This upright shaft brings the drive down from a toy's gearbox to a wheel cage that swivels about it. Heights are from its lower end, in mm.

- 0 to 3.4: a pressed pinion, bore 1.98.
- 4.2 to 8.75: the cage's fork, in which the shaft turns. Its bore can be chosen up to 3.1.
- 9.0 to 11.7: a pressed gear, bore 1.98.
- 11.8 to 25: a gear that turns freely, bore 2.1.
- 25.5 to 28.1: the upper bearing, bore 2.2, closed above.
- Both pressed parts need a firm stop, since they set the height of their meshes.
- 495 rpm. A stalled motor gives 62 mN m before losses.
- Dry rooms, with some grease.
- 200,000 a year.

Everything on this shaft is placed by height, so I give it one collar and use both of its ends. The collar runs from 3.4 to 9.0 mm. The pinion is pressed up against it from below and the gear down onto it from above. Its 3 mm diameter also makes it the journal in the fork, with 0.05 mm of radial play.

The rest stays at 2 mm. A stall twists it with 16 x 62 / (π x 8) = 39 MPa, which is little for steel. The length of 27.7 mm ends 0.4 mm short of the bearing's roof, so the shaft can't jam against it.

At this volume the shaft is cold-headed from wire, which forms the collar without cutting away the rest, and nickel-plated. Straight knurls under the two pressed parts carry the torque; the drawing shows the shaft plain there. Both ends are chamfered to enter bores easily.

CAD program (build123d, mm):

```python
"""Cage shaft."""

from build123d import *

SHAFT_D = 2
LOW_DECK = 20.8
SHAFT_Z, CAGE_PINION_L, SHAFT_COLLAR_R = (11.8, 39.5), 3.4, 1.5


def shaft_profile(length, collar=()):
    """Chamfered at both ends; a collar is given by its two ends."""
    r = SHAFT_D / 2
    middle = [(r, collar[0]), (SHAFT_COLLAR_R, collar[0]), (SHAFT_COLLAR_R, collar[1]), (r, collar[1])] if collar else []
    return [(0, 0), (r - 0.2, 0), (r, 0.3), *middle, (r, length - 0.3), (r - 0.2, length), (0, length)]


CAGE_SHAFT_L, SHAFT_COLLAR = SHAFT_Z[1] - SHAFT_Z[0], (CAGE_PINION_L, LOW_DECK - SHAFT_Z[0])
profile = shaft_profile(CAGE_SHAFT_L, SHAFT_COLLAR)

with BuildPart() as body:
    with BuildSketch(Plane.XZ):
        Polygon(*profile, align=None)
    revolve(axis=Axis.Z)

result = body.part
```
